This housing carries the belt drive of a vacuum's floor roller and keeps dirt out of it. Build 60,000 a year.

Datum: the roller's axis, x forward, y up, z outboard from the motor's mounting face.

- Motor: axis at (26.9, 32.0), body 27.7 across at negative z, boss 10 across and 2 high, two M2.5 threads 16 apart across the line of centres.
- Ball bearing 10 x 19 x 5 on the roller's axis, z = 1 to 6.
- Pulleys of 36 and 10 teeth with an MXL belt of 65 teeth, 4.8 wide from z = 7.6. The large pulley's flange has radius 12.2. The belt needs adjusting at assembly.
- A separate flat cover closes the outboard side.
- Chassis: two screw bosses for 2.6 mm screws, tops at y = 33, at x = -13 and -1, z = -7.7.
- Walls at z = -0.6 (below y = 24) and z = 17.9. The ground is at y = -20; stay 4 mm above it.

The belt pulls with 7 N at most.

A 7 N pull is light, so the shape follows from holding two axes in line and sealing them. I injection mould one ABS shell that carries bearing and motor together, so chassis tolerances can't change the belt's tension.

The shell is a long rounded box, 14.6 in radius and 13.8 deep, with walls of about 2 mm. It leaves about 0.4 mm round the pulley's flange and ends 5.4 mm above the ground.

The bearing sits in a bore with eight thin ribs that grip it. Ribs crush a little, so they forgive moulding scatter that a plain press fit wouldn't. A 1 mm lip stops the bearing inboard.

The holes for the motor's boss and screws are slots that give 0.4 mm of travel each way along the line of centres, to set the belt. Two bosses between the pulleys take the cover's screws. A web rises to a shelf on the chassis bosses, and its screw slots are open at the inboard end.

The part in build123d (millimetres):

```python
"""Belt case."""

import math
from build123d import *

WALL = 2
DRAFT = 0.6  # degrees
PILOT = 2.05
CLEAR = 2.9
BOSS = 5.4
SMALL_PILOT = 1.7
SMALL_BOSS = 4.4
ROLLER_Y = -9
ROLLER_Z = 20
BELT_X, BELT_CASE_R, BELT_CASE_H, BELT_ANGLE = 83.2, 14.6, 13.8, 50
BELT_C = 41.83
BELT_SCREWS, BELT_EARS, BELT_EAR_Z = (19, 29), [(75.5, -22), (75.5, -10)], 53
ROLLER_MOTOR_SCREWS = 8
BELT_SETTING = 0.4  # the motor slides so far each way to tension the belt


def polar(r, bearing):
    return r * math.cos(math.radians(bearing)), r * math.sin(math.radians(bearing))


def outline(points, r=0):
    """A face inside straight lines and arcs, its corners rounded to r."""
    with BuildSketch() as face:
        with BuildLine():
            here = points[0]
            for step in [*points[1:], points[0]]:
                if isinstance(step[0], tuple):
                    ThreePointArc(here, *step)
                    here = step[1]
                elif step != here:
                    Line(here, step)
                    here = step
        make_face()
        if r:
            fillet(face.vertices(), r)
    return face.sketch


def oblong(x0, x1, y0, y1, r=0):
    return outline([(x0, y0), (x1, y0), (x1, y1), (x0, y1)], r)


def discs(d, *places):
    with BuildSketch() as face:
        with Locations(*(places or [(0, 0)])):
            Circle(d / 2)
    return face.sketch


def stadium(a, b, d):
    with BuildSketch() as face:
        SlotCenterPoint(((a[0] + b[0]) / 2, (a[1] + b[1]) / 2), b, d)
    return face.sketch


def merged(sketches):
    with BuildSketch() as face:
        for sketch in sketches:
            add(sketch)
    return face.sketch


def prism(sketch, z0, z1, taper=DRAFT, on=Plane.XY):
    """The sketch, true at z0, drawn out to z1 with draft."""
    base, way = on.offset(z0), on.z_dir * math.copysign(1, z1 - z0)
    lumps = []
    for face in sketch.faces():
        with BuildPart() as lump:
            extrude(base * face, amount=abs(z1 - z0), dir=way)
            if taper:
                draft([f for f in lump.faces() if abs(f.normal_at().dot(way)) < 1e-4], Plane(base.origin, z_dir=way), taper)
        lumps += lump.solids()
    return lumps


def pad(sketch, z0, z1, taper=DRAFT, on=Plane.XY):
    add(prism(sketch, z0, z1, taper, on))


def pocket(sketch, z0, z1, taper=DRAFT, on=Plane.XY):
    add(prism(sketch, z0, z1, taper, on), mode=Mode.SUBTRACT)


def pierce(sketch, z0, z1, on=Plane.XY):
    pocket(sketch, z0, z1, 0, on)


def turn(profile, mode=Mode.ADD, at=(0, 0)):
    """Revolves an outline of (radius, z) about an axis along z."""
    revolve(Pos(*at) * (Plane.XZ * outline(profile)), Axis((*at, 0), (0, 0, 1)), mode=mode)


def pilots(places, mouth, bottom, d=PILOT, taper=0.5):
    """Cored holes with a lead-in at the mouth."""
    lead, narrowing = math.copysign(0.3, bottom - mouth), abs(bottom - mouth) * math.tan(math.radians(taper))
    with BuildPart() as pin:
        turn([(0, mouth), (d / 2 + 0.3, mouth), (d / 2, mouth + lead), (d / 2 - narrowing, bottom), (0, bottom)])
    add([Pos(*place) * pin.solid() for place in places], mode=Mode.SUBTRACT)


def bosses(places, root, tip, d=BOSS, pilot=PILOT, depth=None):
    """Screw bosses, d across at the tip, cored down to their root or to a depth."""
    pad(discs(d + 2 * abs(tip - root) * math.tan(math.radians(DRAFT)), *places), root, tip)
    pilots(places, tip, tip + math.copysign(depth or abs(tip - root) - 0.6, root - tip), pilot)


def press_seat(at, mouth, bottom, d):
    """A drafted bore whose straight ribs grip a bush or bearing up to 0.6 short of the mouth."""
    pilots([at], mouth, bottom, d + 0.2, DRAFT)
    pad(Pos(*at) * around(oblong(d / 2 - 0.045, d / 2 + 0.6, -0.45, 0.45), 8), bottom, mouth - 0.6, 0)


def around(sketch, count, start=0):
    return merged(Rot(0, 0, start + k * 360 / count) * sketch for k in range(count))


BEARING_Z = 1
BEARING_D = 19
BEARING_W = 5


def belt_plan(by=0):
    return stadium((0, 0), polar(BELT_C, BELT_ANGLE), 2 * (BELT_CASE_R + by))


def belt_screws():
    return [polar(s, BELT_ANGLE) for s in BELT_SCREWS]


def roller_motor_screws():
    x, y = polar(BELT_C, BELT_ANGLE)
    return [(x + dx, y + dy) for s in (90, -90) for dx, dy in [polar(ROLLER_MOTOR_SCREWS, BELT_ANGLE + s)]]


def setting_slot(at, d):
    dx, dy = polar(BELT_SETTING, BELT_ANGLE)
    return stadium((at[0] - dx, at[1] - dy), (at[0] + dx, at[1] + dy), d)


shelf, rear, front = BELT_EAR_Z - ROLLER_Z, BELT_EARS[0][1] - ROLLER_Y - 5, BELT_EARS[1][1] - ROLLER_Y + 6
with BuildPart() as case:
    pad(belt_plan(), 0, BELT_CASE_H)
    pad(outline([(-10, 0), (rear, 16), (rear, shelf + 2.2), (20, shelf + 2.2)]), 0, WALL)
    pad(oblong(rear, front, shelf - 0.08, shelf + 2.2), 0, -12.5)
    for x, y in BELT_EARS:
        pierce(stadium((x - BELT_X, y - ROLLER_Y), (-20, y - ROLLER_Y), CLEAR), shelf - 1, shelf + 3, Plane((0, 0, 0), x_dir=(0, 0, 1), z_dir=(0, 1, 0)))
    pocket(belt_plan(-WALL + 0.1), BELT_CASE_H, WALL)
    pad(discs(BEARING_D + 3.8), WALL, BEARING_Z + BEARING_W, 1)
    press_seat((0, 0), BEARING_Z + BEARING_W, BEARING_Z, BEARING_D)
    pocket(merged([discs(16.6), setting_slot(polar(BELT_C, BELT_ANGLE), 10.2), *[setting_slot(at, 2.8) for at in roller_motor_screws()]]), WALL, 0)
    bosses(belt_screws(), WALL, BELT_CASE_H, SMALL_BOSS, SMALL_PILOT, 9)

result = case.part
```
